- Fixed upright board in the bellows of a mechanical singing bird. A pump works on its back face and an air reservoir on its front.
- Datum: x along the board from the point where the bellows' wedges meet; z from the metal plate it stands on.
- Hinge blocks are glued on from x = 14 to 21. The chambers' openings span x = 33 to 63 and z = 9.3 to 34.7 on both faces.
- Air must pass from outside to the pump; from pump to reservoir; from a second pump, by a 3 mm pipe from above at x = 43, to the reservoir; and from the reservoir to a valve chest at the end x = 14, z = 27.5. Leather flaps 7 mm wide cover the inlets.
- Pressure 1 kPa, flow up to 34 cm³/s.
- Two 2 mm wood screws from below, at x = 27 and 57.
- Room: 9 mm thick, 40 mm high. Humidity 30 to 70 %. 200 a year.

Leather and skin are glued to this board and wood screws hold it, so I make it of maple: fine-grained, and tight once varnished. It is sawn to 53 × 7 × 38 mm.

All four air ways are drilled inside the board, which saves pipes and joints. They are 3.1 mm across. At 34 cm³/s the air runs at 4.5 m/s, and its 12 Pa of dynamic pressure is about 1 % of the supply. In 7 mm of wood that leaves walls of 1.95 mm.

The pump's delivery goes straight through at x = 53. The second pump's pipe enters from the top and turns to the front at x = 43. The outlet runs from x = 36 to the chest's end. Fresh air comes in at the opposite end, lower down at z = 17, and opens to the back at x = 45. No two ways meet, and every mouth in the two faces lies inside its chamber. Pilot holes 9 mm deep keep the screws from splitting the foot.

The part in build123d (millimetres):

```python
"""Middle board."""

import math
from build123d import *

LOWER_T = 2.5
LOWER_Z = 19
LOWER_TOP = LOWER_Z + LOWER_T
FIXED_T = 7
BOARD_Z = 27.5
BOARD_H = 32
BOARD_TOP = BOARD_Z + BOARD_H
BLOCK_FROM = 14
BOARD_TO = 67
PORT_D = 3.1
PORT_Z = 48
PIPE_AT = 43
OUTLET_AT = 36
THROUGH_AT = 53
INLET_AT = 45
INLET_Z = 38.5
WOOD_SCREWS, PILOT_D, PILOT_L = (27, 57), 1.4, 9
VALVE_Z = 49
BASE = (Align.CENTER, Align.CENTER, Align.MIN)
UP, DOWN = (0, 0, 1), (0, 0, -1)


def path(points, radii, close=False):
    """Straight lines through the points, with an arc of the given radius at each corner."""
    points, stops = [Vector(p) for p in points], []
    radii = radii if isinstance(radii, list) else [radii] * len(points)
    for k, (p, r) in enumerate(zip(points, radii)):
        if not r or not close and k in (0, len(points) - 1):
            stops.append((p, None, p))
            continue
        back, on = (points[k - 1] - p).normalized(), (points[(k + 1) % len(points)] - p).normalized()
        half_angle = math.radians(back.get_angle(on)) / 2
        leg = r / math.tan(half_angle)
        stops.append((p + back * leg, p + (back + on).normalized() * (r / math.sin(half_angle) - r), p + on * leg))
    edges = []
    for k, (start, middle, end) in enumerate(stops):
        if middle is not None:
            edges.append(Edge.make_three_point_arc(start, middle, end))
        following = stops[(k + 1) % len(stops)][0]
        if (close or k < len(stops) - 1) and (following - end).length > 1e-6:
            edges.append(Edge.make_line(end, following))
    return Wire(edges)


def upward(wire):
    face = Face(wire)
    return face if face.normal_at().Z > 0 else -face


def outline(*points):
    """A flat face through corners (x, y) or (x, y, corner radius)."""
    return upward(path([p[:2] for p in points], [p[2] if len(p) > 2 else 0 for p in points], close=True))


def drilled(at, along, d, depth):
    """A blind hole with the drill's point."""
    section = Plane.XZ * outline((0, 0), (d / 2, 0), (d / 2, depth), (0, depth + 0.3 * d))
    add(Plane(at, z_dir=along) * Solid.revolve(section, 360, Axis.Z), mode=Mode.SUBTRACT)


def fixed_board_ports(middle):
    """The drilled air ways of a fixed board: mouth, direction, depth. The middle board has the pump behind it and the reservoir in front."""
    top, front, back, half = BOARD_TOP - LOWER_TOP, -FIXED_T / 2, FIXED_T / 2, FIXED_T / 2
    port, outlet = PORT_Z - LOWER_TOP, VALVE_Z - LOWER_TOP
    ports = [((THROUGH_AT, front, port), (0, 1, 0), FIXED_T), ((PIPE_AT, 0, top), DOWN, top - port + 1), ((PIPE_AT, front, port), (0, 1, 0), half)]
    if middle:
        ports += [((BOARD_TO, 0, INLET_Z - LOWER_TOP), (-1, 0, 0), BOARD_TO - INLET_AT + 1), ((INLET_AT, back, INLET_Z - LOWER_TOP), (0, -1, 0), half),
                  ((BLOCK_FROM, 0, outlet), (1, 0, 0), OUTLET_AT - BLOCK_FROM + 1), ((OUTLET_AT, front, outlet), (0, 1, 0), half)]
    return ports


middle = True

with BuildPart() as part:
    with Locations(((BLOCK_FROM + BOARD_TO) / 2, 0, 0)):
        Box(BOARD_TO - BLOCK_FROM, FIXED_T, BOARD_TOP - LOWER_TOP, align=BASE)
    for mouth, along, depth in fixed_board_ports(middle):
        drilled(mouth, along, PORT_D, depth)
    for at in WOOD_SCREWS:
        drilled((at, 0, 0), UP, PILOT_D, PILOT_L)

result = part.part
```
